Sheets like this, 1,070,000 a year, form the 37.8 mm long core of a servo motor's stator, which carries twelve coils and gives 3.8 N m at its peak. About the shaft's axis, the core sits in a 54 H7 aluminium bore that reaches 110 °C, and round a rotor 29.2 mm across with ten poles at up to 5,000 rpm, which needs 0.4 mm of air; each coil has 54 turns of wire 0.56 mm thick over its enamel, laid by a needle 1.2 mm wide, and the end insulators have three 1.3 mm pegs on a 50.6 mm circle, 120° apart and each in line with a coil. The sheets must reach the winder as a firm pack.

Ten poles at 5,000 rpm reverse the flux at 417 Hz, so the sheet is thin: 0.35 mm M270-35A, from a progressive die.

- The bore is 30 mm, which gives the 0.4 mm of air.
- The teeth are 3.8 mm wide. The ring behind the slots is 2.2 mm, over half a tooth, since a tooth's flux divides there.
- The slot mouths are 2 mm wide and pass the 1.2 mm needle.
- The slots reach out to a radius of 24.8 mm. One side of a coil needs 54 x 0.246 = 13.3 mm², and the slot holds two sides with a lane for the needle.
- The outside is 54.09 ± 0.04 mm, 0.02 to 0.13 tight in the cold bore. Heat takes 0.054 of this, so the joint needs a retaining compound too.
- Six half-sheared studs, 0.2 mm high, lock each sheet into the next. Studs and 1.4 mm peg holes lie behind teeth, where the ring is broadest.

The part in build123d (millimetres):

```python
"""Stator lamination."""

import math
from build123d import *

SHRINK = 0.09
STATOR_OD = 54
SHEET = 0.35
SLOTS = 12
STATOR_BORE, SLOT_BOTTOM_R, SLOT_CORNER_R = 30, 24.8, 0.7
TOOTH_W, SHOE_BACK, SHOE_ROOT_R, SLOT_MOUTH = 3.8, 15.9, 0.3, 2
PUNCH_R = 0.2
PEG_R = 25.3
PEG_HOLE = 1.4
PEG_ANGLES = (15, 135, 255)
INTERLOCK_D, INTERLOCK_H = 1.2, 0.2  # half-sheared studs, by which the die stacks the sheets into a pack
STATOR_INTERLOCKS = (2 * PEG_R, range(45, 360, 60))
BOTTOM = (Align.CENTER, Align.CENTER, Align.MIN)


def tan(degrees):
    return math.tan(math.radians(degrees))


def polar(radius, degrees):
    return radius * math.cos(math.radians(degrees)), radius * math.sin(math.radians(degrees))


def circle_of(pcd, angles, z=0):
    return [(*polar(pcd / 2, a), z) for a in angles]


def slot_half_width(along, inset):
    """Of the slot that lies on +x, narrowed by inset."""
    return along * tan(180 / SLOTS) - (TOOTH_W / 2 + inset) / math.cos(math.pi / SLOTS)


def slot_outline(inset=0.0, mouth=SLOT_MOUTH):
    """The slot on +x, narrowed by inset, with an opening of that width between the tooth shoes."""
    side = [(x, slot_half_width(x, inset)) for x in (SHOE_BACK + inset, STATOR_OD)]
    with BuildSketch() as sketch:
        Polygon(*[(x, -y) for x, y in side], *reversed(side), align=None)
        Circle(SLOT_BOTTOM_R - inset, mode=Mode.INTERSECT)
        fillet(sketch.vertices().filter_by(lambda v: v.X > SHOE_BACK + TOOTH_W), SLOT_CORNER_R - inset)
        fillet(sketch.vertices().filter_by(lambda v: v.X < SHOE_BACK + TOOTH_W), SHOE_ROOT_R - inset)
        if mouth:
            with Locations((SHOE_BACK, 0)):
                Rectangle(2 * SLOT_MOUTH, mouth)
    return sketch.sketch


def toothed_ring(outside, bore):
    with BuildSketch() as sketch:
        Circle(outside / 2)
        Circle(bore / 2, mode=Mode.SUBTRACT)
        with PolarLocations(0, SLOTS):
            add(slot_outline(), mode=Mode.SUBTRACT)
    return sketch.sketch


def stator_outline():
    with BuildSketch() as sketch:
        add(toothed_ring(STATOR_OD + SHRINK, STATOR_BORE))
        fillet(sketch.vertices().filter_by(lambda v: math.hypot(v.X, v.Y) < math.hypot(SHOE_BACK, SLOT_MOUTH / 2) + 0.01), PUNCH_R)
        with Locations(*circle_of(2 * PEG_R, PEG_ANGLES)):
            Circle(PEG_HOLE / 2, mode=Mode.SUBTRACT)
    return sketch.sketch


outline = stator_outline()
interlocks = STATOR_INTERLOCKS
first = False

with BuildPart() as sheet:
    extrude(outline, SHEET)
    with Locations(*circle_of(*interlocks)):
        Cylinder(INTERLOCK_D / 2, SHEET if first else INTERLOCK_H, align=BOTTOM, mode=Mode.SUBTRACT)
    if not first:
        with Locations(*circle_of(*interlocks, SHEET)):
            Cylinder(INTERLOCK_D / 2, INTERLOCK_H, align=BOTTOM)

result = sheet.part
```
